We need 200,000 a year of the upper body half of a 50 g toy quadcopter, which holds its motors and camera through 1.5 m falls and meets the lower half at z = 18 mm above the floor. On the diagonals it takes 7 × 16 mm motors 33.9 mm out, shafts up and front faces at z = 29.3, which need cooling air; guard feet 4.3 wide, with undersides at z = 18.9 and 3 mm pegs 41 out; and a circuit board with its top at z = 17.2, with 1.8 mm holes 21.8 out and, at 45° and 225° from +x, two 1.2 mm holes 18.2 out. Four 1.4 × 6 mm tapping screws come up through the larger holes from heads seated at z = 15.2. Each arm carries two 0.6 mm motor leads, and the one at 315° also two 0.4 mm lamp leads. The camera, 8.5 mm square with an 8.4 mm hood, looks 8° down from y = −21.4, z = 18.6; a 31.4 mm dome with hooks 4 wide at x = ±11 and a plate with 1.3 mm holes at (±11.5, 4.6) sit at z = 25, over six plugs fitted by finger; and a switch lever slides 2 mm through the −x flank at z = 19, with the middle of its travel at y = −1.5.

Motors, camera, circuit board, guard and dome are all located from this piece, so it is one ABS moulding with 1 mm walls, open below. The pods are 1.5 mm thick, and the nose's front is 2.6 mm thick round the lens, so it may show sink marks and sets the cooling time. Only the lens surround needs a slide, from the front.

Each motor is pushed up into a bore of about 7.1 mm, where four ribs grip it at 6.8 mm. A ring of plastic 1 mm thick stops its front face. Four windows open to the top leave posts that carry this ring and let air reach the can, and the mould's halves shut on each other in them.

The deck at z = 25 has a hatch 20.4 mm wide, so a finger reaches all six plugs. Ledges beside it catch the dome's hooks, and two 1.1 mm pins locate the plate.

Four 3 mm bosses with 1.1 mm pilots press on the circuit board's ears, and two pins go through its smaller holes. Forks 4.5 mm wide outside the pods take the guard's feet with 0.1 mm a side. A sloping pad and two cheeks seat the camera.

CAD program (CadQuery, mm):

```python
"""Upper shell."""

import math
import cadquery as cq

WALL = 1.0
DRAFT, BORE_DRAFT = 1.0, 0.65
SEAM = 18  # where the two shells meet
CORNERS = (45, 135, 225, 315)
MOTOR_PITCH = 48
POD_X = MOTOR_PITCH / math.sqrt(2)
MOTOR_D = 7
MOTOR_Z = 29.3
BODY_R, BODY_LEAN = 19.7, 3
DECK_R, DECK_Z = 16.2, 25
ARM_BLEND, POD_BLEND, NOSE_BLEND = 3, 0.8, 1
ARM = [(13, 4.0, 23.6), (18, 3.7, 23.5), (22, 3.4, 23.5), (26, 3.0, 23.5), (31.5, 2.8, 23.4)]  # r, half width, top
CLIP_X, CLIP_T, CLIP_Z, CLIP_LEAD_IN = 26.3, 0.9, 18.2, 0.6  # a notched web in each arm grips the leads
CLIP_NOTCH = (2.6, 1.3, 1.1, 2.4)
POD_R = 5.15
POD_TOP = 30.3
POD_GRIP_D = 7.1
POD_GRIP_Z = 23.2
POD_MOUTH_D = 7.3
RIB_W, RIB_CRUSH = 0.35, 0.1  # four ribs grip the can
POD_HOLE_D = 4.5
WINDOW_Z, WINDOW_IN, WINDOW_OUT = 26, 3.8, 5.4
WIRE_WAY_D = 8.3
WIRE_WAY_TOP = 20
LUG_X, LUG_W, LUG_TOP = 41.6, 6.4, 18.9
FORK_END, FORK_TOP, FORK_GAP = 43, 21, 4.5
PEG_X = 41
PEG_PLAY = 0.1
SCREW_L = 6
PILOT_D = 1.1
BOSS_D = 3
SCREW_X, SCREW_Z = 21.8, 15.2
LENS_Y, LENS_Z, LENS_TILT = -21.4, 18.6, 8
BEZEL_D = 11.2
BEZEL_BORE = 8.7
NOSE_Y, NOSE_BACK, NOSE_TOP, NOSE_TOP_W, NOSE_W = -20.2, -17.6, 24.8, 11.2, 14.6
NOSE_EDGE = 0.5
SENSOR_W, SENSOR_T, BARREL_L = 8.5, 2.2, 4.55
LENS_PLANE = cq.Plane(origin=(0, LENS_Y, LENS_Z), xDir=(1, 0, 0), normal=(0, -math.cos(math.radians(LENS_TILT)), -math.sin(math.radians(LENS_TILT))))
HOOK_X = 9.9
HOOK_T = 1.15
HOOK_W = 4
HOOK_Z = 21.3
HATCH_R, HATCH_W = 13.3, 20.4  # the deck is open, so that a finger reaches all six plugs
BOARD_T = 0.8
BOARD_Z = 16.4
BOARD_TOP = BOARD_Z + BOARD_T
DOWEL_X = 18.2
DOWEL_D = 1.1
DOWEL_CORNERS = CORNERS[::2]
SWITCH_Y = -1.5
SWITCH_TRAVEL = 2
LEVER_W = 1.5
LEVER_H = 1.5
LEVER_Z = 1.85
SPREADER_PINS = [(-11.5, 4.6), (11.5, 4.6)]


def slope(degrees):
    return math.tan(math.radians(degrees))


def around(part, angles=CORNERS, x=0.0):
    """Copies of a part, turned about the upright axis and then moved out to x."""
    return cq.Workplane().newObject([part.val().moved(cq.Location((x, 0, 0), (0, 0, 1), angle)) for angle in angles])


def turned(angle, r):
    """Where a place in the corner at that angle lies in plan."""
    return r * math.cos(math.radians(angle)), r * math.sin(math.radians(angle))


def post(x, d, z0, z1, draft=0.0, y=0.0):
    """A round post or hole from z0, where it is d across, to z1; a positive draft narrows it on the way."""
    high, far = abs(z1 - z0), d / 2 - abs(z1 - z0) * slope(draft)
    foot = cq.Vector(x, y, min(z0, z1))
    if not draft:
        return cq.Workplane(obj=cq.Solid.makeCylinder(d / 2, high, foot))
    low, top = (d / 2, far) if z1 > z0 else (far, d / 2)
    return cq.Workplane(obj=cq.Solid.makeCone(low, top, high, foot))


def block(x0, x1, y0, y1, z0, z1):
    return cq.Workplane().box(abs(x1 - x0), abs(y1 - y0), abs(z1 - z0)).translate(((x0 + x1) / 2, (y0 + y1) / 2, (z0 + z1) / 2))


def flared(x, y, z, wide, deep, high):
    """An upright bar from z, wide by deep at its foot, that widens on the way up."""
    grow = 2 * high * slope(BORE_DRAFT)
    return (
        cq.Workplane("XY", origin=(x, y, z))
        .rect(wide, deep)
        .workplane(offset=high)
        .rect(wide + grow, deep + grow)
        .loft(ruled=True)
    )


def dowel(x, y, z, high):
    """A pin on z with a tapered tip, which points up or, if high is negative, down."""
    tip = z + high - math.copysign(0.5, high)
    return post(x, DOWEL_D, z, tip, 0, y).union(post(x, DOWEL_D, tip, z + high, 20, y))


def clip(x, z, notch):
    """A web across a channel, from z upward, with a notch that the leads are pushed into."""
    mouth, throat, root, deep = notch
    side = [(mouth / 2, z), (throat / 2, z + CLIP_LEAD_IN), (root / 2, z + deep)]
    slot = (
        cq.Workplane("YZ", origin=(x, 0, 0))
        .polyline(side + [(-u, v) for u, v in reversed(side)])
        .close()
        .extrude(CLIP_T, both=True)
    )
    return flared(x, 0, z, CLIP_T, LUG_W + 1, 5).cut(slot)


def edges_between(body, one, other):
    """The edges that a face of one kind shares with a face of the other."""
    others = body.faces("%" + other).edges().vals()
    return [edge for edge in body.faces("%" + one).edges().vals() if any(edge.isSame(o) for o in others)]


def arm_ends(body):
    """The edges where the arms run into the pods."""
    return [edge for edge in edges_between(body, "BSPLINE", "CONE") if math.hypot(edge.Center().x, edge.Center().y) < POD_X and edge.Center().z < DECK_Z]


def arm(inset=0.0):
    """One arm above the seam, a smooth bar through arched sections. With an inset it is the channel inside."""
    lean = slope(BODY_LEAN)
    sections = []
    for r, half, top in ARM:
        wide, high = half - inset, top - SEAM - inset
        side = [(wide, 0), (wide - 0.85 * lean * high, 0.85 * high), (wide - 1.175 * lean * high, 1.175 * high)]
        arch = [cq.Vector(r, u, SEAM + v) for u, v in side + [(-u, v) for u, v in reversed(side)]]
        sections.append(cq.Wire.assembleEdges([cq.Edge.makeBezier(arch), cq.Edge.makeLine(arch[-1], arch[0])]))
    return cq.Workplane(obj=cq.Solid.makeLoft(sections))


def hull(inset=0.0):
    """The round body with its four arms blended in, above the seam. With an inset it is the room inside."""
    rim_r, end_r, end_z = BODY_R - inset, DECK_R - 0.4 * inset, DECK_Z - inset
    # The wall is an arc that leaves the rim with BODY_LEAN
    lean, chord = math.radians(BODY_LEAN), math.atan2(rim_r - end_r, end_z - SEAM)
    reach = math.hypot(rim_r - end_r, end_z - SEAM) / 2 / math.cos((chord - lean) / 2)
    middle = (rim_r - reach * math.sin((chord + lean) / 2), SEAM + reach * math.cos((chord + lean) / 2))
    body = (
        cq.Workplane("XZ")
        .moveTo(rim_r, SEAM)
        .threePointArc(middle, (end_r, end_z))
        .lineTo(0, end_z)
        .lineTo(0, SEAM)
        .close()
        .revolve(360, (0, 0, 0), (0, 1, 0))
        .union(around(arm(inset)))
    )
    return body.newObject(edges_between(body, "BSPLINE", "TORUS")).fillet(ARM_BLEND + inset)


def lug(z0, z1, draft):
    """The round-ended block outside a pod; it is LUG_W wide at the seam."""
    half = LUG_W / 2 + (SEAM - z0) * slope(draft)
    return (
        cq.Workplane("XY", origin=(0, 0, z0))
        .moveTo(POD_X + 3, -half)
        .lineTo(LUG_X, -half)
        .threePointArc((LUG_X + half, 0), (LUG_X, half))
        .lineTo(POD_X + 3, half)
        .close()
        .extrude(z1 - z0, taper=draft)
    )


def pod_bore():
    """The upper pod's seat for the can: a lead-in cone, the guide with its crush ribs, and the hole for the shaft."""
    bore = (
        cq.Workplane("XZ", origin=(POD_X, 0, 0))
        .polyline([
            (0, SEAM),
            (WIRE_WAY_D / 2, SEAM),
            (POD_MOUTH_D / 2, WIRE_WAY_TOP),
            (POD_GRIP_D / 2 + (WINDOW_Z - POD_GRIP_Z) * slope(BORE_DRAFT), POD_GRIP_Z),
            (POD_GRIP_D / 2 - (MOTOR_Z - WINDOW_Z) * slope(BORE_DRAFT), MOTOR_Z),
            (POD_HOLE_D / 2, MOTOR_Z),
            (POD_HOLE_D / 2, POD_TOP),
            (0, POD_TOP),
        ])
        .close()
        .revolve(360, (0, 0, 0), (0, 1, 0))
    )
    crest = MOTOR_D / 2 - RIB_CRUSH
    rib = (
        cq.Workplane("XZ")
        .polyline([(crest + 0.3, WINDOW_Z - 1.2), (crest + 0.3, MOTOR_Z), (crest - 0.04, MOTOR_Z), (crest, WINDOW_Z + 0.3)])
        .close()
        .extrude(RIB_W / 2, both=True)
    )
    return bore.cut(around(rib, (0, 90, 180, 270), POD_X))


def pod_windows():
    """Four windows that are open to the top and show the can."""
    high = POD_TOP - WINDOW_Z + 1
    flank = math.atan2((WINDOW_OUT - WINDOW_IN) / 2, 5.3 - 2.7)
    grow = high * slope(DRAFT) / math.cos(flank)
    inner, outer = WINDOW_IN / 2, WINDOW_OUT / 2
    window = (
        cq.Workplane("XY", origin=(0, 0, WINDOW_Z))
        .polyline([(2.7, -inner), (5.3, -outer), (5.3, outer), (2.7, inner)])
        .close()
        .workplane(offset=high)
        .polyline([(2.7, -inner - grow), (5.3, -outer - grow), (5.3, outer + grow), (2.7, inner + grow)])
        .close()
        .loft(ruled=True)
        .cut(post(0, POD_GRIP_D, WINDOW_Z, POD_TOP + 1, BORE_DRAFT))
    )
    return around(window, CORNERS, POD_X)


def upper_corner():
    """The pod's upper half, and the fork that takes the strut's foot. The foot holds the fork's floor down, and so ties the arm's halves."""
    part = (
        lug(SEAM, FORK_TOP, DRAFT)
        .intersect(block(POD_X, FORK_END, -LUG_W, LUG_W, SEAM, FORK_TOP))
        .faces(">Z").edges().fillet(0.4)
    )
    for start, floor in ((POD_X, LUG_TOP), (PEG_X - 0.1, SEAM)):
        part = part.cut(block(start, FORK_END + 1, -FORK_GAP / 2, FORK_GAP / 2, floor, FORK_TOP))
    return (
        part.cut(post(PEG_X, BOSS_D + 3 * PEG_PLAY, SEAM, LUG_TOP, -DRAFT))
        .union(post(POD_X, 2 * POD_R, SEAM, POD_TOP, DRAFT))
        .faces(">Z").edges().fillet(0.4)
        .cut(pod_windows())
    )


def nose(inset=0.0):
    top, low = NOSE_TOP_W / 2 - inset, NOSE_W / 2 - inset
    part = (
        cq.Workplane("XZ", origin=(0, NOSE_Y, 0))
        .polyline([(-low, SEAM), (low, SEAM), (top, NOSE_TOP - inset), (-top, NOSE_TOP - inset)])
        .close()
        .extrude(NOSE_Y + 13)
    )
    if not inset:
        part = part.edges().filter(lambda e: e.Center().z > SEAM + 1 and e.Center().y < -14).fillet(NOSE_EDGE)
    return part


def behind_nose():
    """All that lies behind the nose's front wall, whose inner face has draft."""
    room = block(-NOSE_W, NOSE_W, 0, 10, -10, 10)
    return cq.Workplane(obj=room.val().moved(cq.Location((0, NOSE_BACK, SEAM), (1, 0, 0), -DRAFT)))


def lens_tube(d, back, draft=0.0):
    """A round through the nose, d across at y = back; a positive draft narrows it to the front."""
    tube = post(0, d, 0, back - LENS_Y + 2, draft)
    return cq.Workplane(obj=tube.val().moved(cq.Location((0, back, LENS_Z), (1, 0, 0), 90)))


def bezel():
    """The ring round the lens, whose face looks a little down; its lower half hangs into a notch of the lower shell."""
    return (
        lens_tube(BEZEL_D, NOSE_BACK + 0.4, DRAFT)
        .cut(cq.Workplane(LENS_PLANE).rect(2 * BEZEL_D, 2 * BEZEL_D).extrude(5))
        .faces("<Y").edges().fillet(0.25)
    )


def camera_pocket():
    """Two cheeks, and a pad in the roof that slopes with the sensor block and is its seat."""
    cheek_x = (SENSOR_W + 0.4 + CLIP_T) / 2
    left, right = [flared(x, NOSE_BACK + 1.4, SEAM + 0.5, CLIP_T, 3.2, DECK_Z - SEAM) for x in (-cheek_x, cheek_x)]
    pad = block(-SENSOR_W / 2 - 0.5, SENSOR_W / 2 + 0.5, SENSOR_W / 2, SENSOR_W / 2 + WALL, 0.3 - BARREL_L, -BARREL_L - SENSOR_T)
    return (
        left.union(right)
        .union(cq.Workplane(obj=pad.val().moved(cq.Location(LENS_PLANE))))
        .intersect(hull(WALL / 3).union(nose(WALL / 3)))
    )


def switch_notch():
    wide = LEVER_W + SWITCH_TRAVEL + 0.8
    return block(-BODY_R - 1, -BODY_R + 2.5, SWITCH_Y - wide / 2, SWITCH_Y + wide / 2, SEAM, BOARD_TOP + LEVER_Z + LEVER_H / 2 + 0.4)


def make_upper_shell():
    shell = hull().union(around(upper_corner()))
    shell = shell.newObject(arm_ends(shell)).fillet(POD_BLEND)

    # The nose, blended into the round wall
    shell = (
        shell.union(nose())
        .faces("%TORUS").edges()
        .filter(lambda e: abs(e.Center().x) < NOSE_W / 2 and e.Center().y < -14 and SEAM + 0.5 < e.Center().z < NOSE_TOP + 0.1)
        .fillet(NOSE_BLEND)
    )

    room = hull(WALL)
    shell = shell.cut(room.cut(nose())).union(bezel())
    behind = nose(WALL).union(room).union(block(-NOSE_W, NOSE_W, -BODY_R, 0, 0, SEAM))
    shell = (
        shell.cut(behind_nose().intersect(behind))
        .cut(lens_tube(BEZEL_BORE, NOSE_BACK + 0.3, -BORE_DRAFT))
        .union(camera_pocket())
    )

    pilot = post(SCREW_X, PILOT_D, BOARD_TOP, SCREW_Z + SCREW_L + 0.6, BORE_DRAFT)
    boss = post(SCREW_X, BOSS_D, BOARD_TOP, ARM[2][2] - 0.6, -DRAFT)
    web = clip(CLIP_X, CLIP_Z, CLIP_NOTCH).intersect(arm(WALL / 2))
    shell = shell.cut(around(pod_bore())).union(around(boss)).cut(around(pilot)).union(around(web))

    for x, y in (turned(angle, DOWEL_X) for angle in DOWEL_CORNERS):  # two pins locate the flight board
        shell = shell.union(post(x, DOWEL_D + 0.4, BOARD_TOP, ARM[1][2] - 0.6, -BORE_DRAFT, y))
        shell = shell.union(dowel(x, y, BOARD_TOP, -BOARD_T - 0.6))
    shell = shell.cut(switch_notch())

    # The deck under the dome: its hatch, ledges for the dome's hooks, and pins for the heat spreader
    hatch = (
        post(0, 2 * HATCH_R, DECK_Z - 1.2 * WALL, DECK_Z)
        .intersect(block(-HATCH_W / 2, HATCH_W / 2, -DECK_R, DECK_R, DECK_Z - 2 * WALL, DECK_Z + WALL))
        .edges("|Z").fillet(3)
    )
    shell = shell.cut(hatch)
    catch = HOOK_X + HOOK_T + 0.05
    for side in (-1, 1):
        shell = shell.union(block(side * catch, side * (catch + WALL), -HOOK_W / 2 - 0.1, HOOK_W / 2 + 0.1, HOOK_Z, DECK_Z - WALL / 2))
        shell = shell.cut(block(side * (HOOK_X - 0.9), side * catch, -HOOK_W / 2 - 0.15, HOOK_W / 2 + 0.15, HOOK_Z, DECK_Z))
    for x, y in SPREADER_PINS:
        shell = shell.union(dowel(x, y, DECK_Z, 0.9))
    return shell


result = make_upper_shell()
```
